A 0.25 kg battery is strapped against the underside of a racing quadcopter. Something has to stop it sliding and keep it off the screw heads, which could pierce a cell.

Measured from the plate's centre, four heads stand at (±10, ±10) and four more on the plate's ears, at (±20.5, ±20.5), all 5.7 mm across and 1.65 mm high. They must stay within reach of a key while the pad is in place. The plate is flat and 30 mm across at its middle, both ways. The strap presses the battery on hard, and at full thrust takes its 33 N pull.

The pad stays on the aircraft when the battery is changed. It sees damp grass and summer heat. Make 300 a year.

Grip and cushioning in one piece means rubber, and a self-adhesive sheet stays on the plate by itself. For 300 a year I laser-cut it, which needs no die.

The sheet is 4 mm thick. Squeezed to half by the strap, it is still 2 mm, so the battery stays 0.35 mm off the 1.65 mm heads. The outer four heads lie beyond the pad, where a battery that tips comes lower. So the sheet must be solid rubber, not sponge: even 200 N from the strap is 0.37 MPa on its 538 mm², which squeezes solid rubber of 60 Shore A by about a tenth, or 0.4 mm under a level battery. If it tips sideways until one edge of the pad is just unloaded, the other edge, 12 mm from the middle, is squeezed 0.8 mm. At the far side of the outer heads, 23.4 mm out, the battery then comes 0.4 + 0.4 x 23.4 / 12 = 1.2 mm nearer, of the 4 - 1.65 = 2.35 mm there is, so it stays off them.

The outline is a cross, 24 x 29 mm, which stays within the plate's 30 mm. Its bars are 13.4 mm wide and run between the four inner heads. Each inner corner is a 3.3 mm round about a screw's centre, 0.45 mm clear of the head, so a key reaches every screw with the pad in place. The outer corners have 1 mm rounds.

The model, in FreeCAD:

```python
"""Battery pad."""

import FreeCAD as App
import Part
from FreeCAD import Vector

PAD_T = 4  # squeezed to half, it still keeps the battery off the screw heads
STACK_PITCH = 20  # 20 x 20 M3 flight controller and speed controller standard
PAD_W, PAD_L, PAD_RELIEF_R, PAD_CORNER_R = 24, 29, 3.3, 1


def pad_outline():
    """A cross that lies between the heads of the stack screws."""
    x, y = PAD_W / 2, PAD_L / 2
    relief = STACK_PITCH / 2 - PAD_RELIEF_R
    points = [
        (x, -relief), (x, relief), (relief, relief),
        (relief, y), (-relief, y), (-relief, relief),
        (-x, relief), (-x, -relief), (-relief, -relief),
        (-relief, -y), (relief, -y), (relief, -relief),
    ]
    points.append(points[0])
    return Part.Face(Part.makePolygon([Vector(px, py, 0) for px, py in points]))


def upright_edges(shape):
    return [e for e in shape.Edges if e.BoundBox.ZLength > PAD_T - 0.01]


pad = pad_outline().extrude(Vector(0, 0, PAD_T))

# Inner corners, around the screw heads
inner = [e for e in upright_edges(pad)
         if max(abs(e.CenterOfMass.x), abs(e.CenterOfMass.y)) < STACK_PITCH / 2 - PAD_RELIEF_R + 0.01]
pad = pad.makeFillet(PAD_RELIEF_R, inner)

# Outer corners, at the ends of the arms
outer = [e for e in upright_edges(pad)
         if abs(e.CenterOfMass.x) > PAD_W / 2 - 0.01 or abs(e.CenterOfMass.y) > PAD_L / 2 - 0.01]
pad = pad.makeFillet(PAD_CORNER_R, outer)

result = pad
Part.show(result)
```
